- Ties the two long sides of a self-driving cart's frame together, at six places: four in the chassis and two under the top shelf.
- Both ends butt square on slotted 30 mm profiles whose faces are 510 mm apart. Their slots are 8.2 mm wide between 2.2 mm lips and 16.5 mm wide behind them. A 7 mm hole through each profile, in line with the rail's axis, lets a key reach a screw head in the slot.
- Other parts bolt to it with M6. Measured from one end: wheel units below at 10, 150, 360 and 500 mm; a lid above at 175 and 335 mm; an end plate on one side at 125 and 385 mm; a shelf above at 255 mm; rack brackets above at 42 and 468 mm; an end panel on one side at 180 mm. No single place uses all of these.
- Worst bending: 55 N m, when a laden wheel unit is pushed sideways.
- Dry indoor use. 360 a year.

Six places with different bolt patterns call for one rail that takes a fixing anywhere. I use slotted 30 x 30 profile in 6063-T6, sawn to 510 mm. M6 slot nuts slide to every listed position, so the rail needs no cross holes and one part serves all six places.

The ends carry the joints. The profile's 6.8 mm core is already tapping size for M8, so each end is simply tapped, 22 mm deep. An M8 x 20 screw has its head behind the neighbour's 2.2 mm lip and reaches 17.8 mm into the rail, more than twice its diameter. Nothing stands outside the frame.

The section modulus is above 1 cm³, so 55 N m gives less than 55 MPa, about a third of the alloy's yield. Saw and tap are the only machining, which suits 360 a year without a fixture.

The part in CadQuery (millimetres):

```python
"""Cross rail."""

import cadquery as cq

WIDTH = 570
PROFILE = 30
SLOT_W, SLOT_LIP, SLOT_ROOM, SLOT_SIDE, SLOT_DEPTH = 8.2, 2.2, 16.5, 5.4, 9
CORE_D = 6.8
VOID_D = 4.2
VOID_AT = 11.6
PROFILE_R = 2
HALF = PROFILE / 2
SHORT_RAIL = WIDTH - 2 * PROFILE
TAP_D, TAP_DEPTH = 8, 22

length = SHORT_RAIL

# Slot section, open to the -Y side
floor = SLOT_ROOM / 2 - (SLOT_DEPTH - SLOT_SIDE)
flank = [(SLOT_W / 2, 0), (SLOT_W / 2, SLOT_LIP), (SLOT_ROOM / 2, SLOT_LIP), (SLOT_ROOM / 2, SLOT_SIDE), (floor, SLOT_DEPTH)]
slot_points = [(-u, v) for u, v in flank] + flank[::-1]
slot = cq.Workplane("XY", origin=(0, -HALF, 0)).polyline(slot_points).close().extrude(length)

rail = (
    cq.Workplane("XY")
    .box(PROFILE, PROFILE, length, centered=(True, True, False))
    .edges("|Z")
    .fillet(PROFILE_R)
)
for side in range(4):
    rail = rail.cut(slot.rotate((0, 0, 0), (0, 0, 1), 90 * side))

# Core and corner voids
rail = (
    rail.faces(">Z")
    .workplane(origin=(0, 0, length))
    .hole(CORE_D)
    .faces(">Z")
    .workplane(origin=(0, 0, length))
    .rarray(2 * VOID_AT, 2 * VOID_AT, 2, 2)
    .hole(VOID_D)
)

# End taps
for end in (">Z", "<Z"):
    rail = rail.faces(end).workplane(origin=(0, 0, 0)).hole(TAP_D, TAP_DEPTH)

result = rail
```
